At full travel of a screw jack, this nut keeps an M16 × 1.5 left-hand screw from leaving its coupler, by meeting the shoulder round the coupler's 14.4 mm thread bore with up to 7.3 kN while the shoulder turns against it. It sits on the screw's M8 × 1 right-hand tip, 7 mm long, against a 14 mm end face, and is tightened, with thread locker, through a 22.4 mm hole. When the jack closes it enters an 18 mm bore that leaves 7.5 mm of length from that end face; it runs in grease, and 8,000 are needed a year.

The nut has to be wider than 14.4 mm to catch the shoulder and narrower than 18 mm to enter the bore. A round flange of 17.5 mm does both. It overlaps the shoulder by 1.5 mm all round, and 7.3 kN over that ring is about 94 MPa.

The flange is 3 mm thick. Above it a 12 mm hexagon, 13.9 mm over its corners, leaves room for a socket in the 22.4 mm hole. The whole nut is 7 mm long, which uses all of the tip's thread and stays 0.5 mm off the bore's floor.

At this volume it is cold-formed from 23MnB4, with flange and hexagon made together, then tapped and hardened to class 10. A black finish is enough in grease.

The part in OpenSCAD (millimetres):

```openscad
// Stop nut. The flange, on z = 0, meets the coupler's inner shoulder at full opening.

$fn = 96;

TIP_D = 8;
TIP_L = 7;
// flanged stop nut
STOP_D = 17.5;
STOP_FLANGE = 3;
STOP_AF = 12;

eps = 0.01;

module flange() {
    cylinder(h = STOP_FLANGE, d = STOP_D);
}

module nut() {
    difference() {
        union() {
            cylinder(h = TIP_L, d = STOP_AF / cos(30), $fn = 6);
            flange();
        }
        translate([0, 0, -eps])
            cylinder(h = TIP_L + 2 * eps, d = TIP_D);
    }
}

nut();
```
